One blade of a two-blade folding propeller, 381 mm across, for a drone. It turns clockwise seen from above, at up to 7,000 rpm, where the pair lifts 24.5 N; in hover it gives just over half of that.

The blade swings on a fixed steel bush, 6 mm across, whose axis is 14 mm from the rotor's. Hub and top plate leave 5.7 mm between them, and a 0.5 mm washer, 12 mm across, lies on each side of the blade. It must swing freely for folding, and spin pulls it straight. Blades are paired by weight, so they have to come out alike. Rain, sun and the odd knock in a transport case are normal. Each craft has four of this hand, which makes 400 a year.

A twisted, thin blade that must repeat in weight calls for a mould, even at 400 a year. I use glass-filled nylon, gated at the eye.

The eye is 4.5 mm thick, which leaves 0.2 mm of play between the washers, and its bore is 6.2 mm on the 6 mm bush. It is 16 mm across. Lift of 12.3 N, acting about 133 mm out, bends it with 1.46 N m; the 9.8 mm of material beside the bore sees 44 MPa. The blade weighs about 13 g, centred 79 mm out, so spin pulls with 550 N and adds 12 MPa. Spin also straightens the blade and relieves the bending.

Outward the chord grows to 35 mm at 64 mm radius and falls to 15 mm at the tip. The pitch angle drops from 16° to 6°, since the tip moves faster. Edges stay 0.8 mm thick so that they fill. The tip ends in a 6 mm fin, turned down.

CAD program (CadQuery, mm):

```python
"""Blade CW."""

import math
import cadquery as cq

BLADE_BOLT_R = 14
BLADE_EYE = 16
BLADE_ROOT_T = 4.5
BLADE_BORE = 6.2
PROP_D = 381  # 15 x 5.3 inch
BLADE = [(16, 14, 0, 4.3, 7, 0, 3.4), (23, 17, 4, 4.3, 8, 0.4, 3.2), (32, 24, 12, 4.2, 9.5, 0.8, 1.8), (46, 34, 16, 3.4, 13, 1, 0.8), (64, 35, 15, 3, 14, 1, 0.8), (92, 30, 12, 2.6, 12.5, 0.9, 0.8),
         (122, 24, 10, 2.2, 10, 0.8, 0.8), (152, 19, 8, 1.9, 7.5, 0.8, 0.8), (176, 16, 7, 1.6, 5, 0.7, 0.8), (PROP_D / 2, 15, 6, 1.5, 2, 0.5, 0.8)]
WINGLET_T, WINGLET_H = 1.4, 6


def polar(r, angle):
    return r * math.cos(math.radians(angle)), r * math.sin(math.radians(angle))


def section(points, z):
    """A closed outline through the points, at height z."""
    return cq.Workplane("XY", origin=(0, 0, z)).polyline(points).close().val()


def blade_line(row, hand, side):
    """Points y, z from leading to trailing edge: side 1 the back, -1 the face, 0 the mean line. hand 1 turns anticlockwise."""
    _, chord, angle, thick, lead, height, land = row
    cos, sin = polar(1, angle)
    swell, camber = (thick - land) / 2, 0.035 * chord * min(angle / 10, 1)
    return [(hand * (lead - t * chord * cos), height - t * chord * sin + camber * arch + side * (land / 2 + swell * full))
            for t, full, arch in ((0, 0, 0), (0.12, 0.72, 0.5), (0.35, 1, 1), (0.68, 0.66, 0.8), (1, 0, 0))]


def winglet(hand):
    """The turned-down tip: a tapered fin under the last section."""
    (front, high), _, (back, low) = blade_line(BLADE[-1], hand, 0)[1:4]
    tip, span = PROP_D / 2 - 0.3, back - front
    levels = ((0, front, span, (high + low) / 2), (0.2, front + 0.45 * span, 0.4 * span, low - WINGLET_H))
    outlines = [section([(tip - WINGLET_T + d, y), (tip - d, y), (tip - d, y + w), (tip - WINGLET_T + d, y + w)], z) for d, y, w, z in levels]
    return cq.Workplane(obj=cq.Solid.makeLoft(outlines, True))


def blade(hand):
    """Origin on the rotor's axis."""
    outlines = []
    for row in BLADE:
        back, face = blade_line(row, hand, 1), blade_line(row, hand, -1)
        outline = (
            cq.Workplane("YZ", origin=(row[0], 0, 0))
            .spline(back)
            .lineTo(*face[-1])
            .spline(face[-2::-1], includeCurrent=True)
            .close()
        )
        outlines.append(outline.val())
    body = cq.Workplane(obj=cq.Solid.makeLoft(outlines))

    root = cq.Workplane("XY", origin=(BLADE_BOLT_R, 0, -BLADE_ROOT_T / 2))
    eye = root.circle(BLADE_EYE / 2).extrude(BLADE_ROOT_T)
    bore = root.circle(BLADE_BORE / 2).extrude(BLADE_ROOT_T)
    return body.union(eye).cut(bore).union(winglet(hand))


result = blade(-1)
```
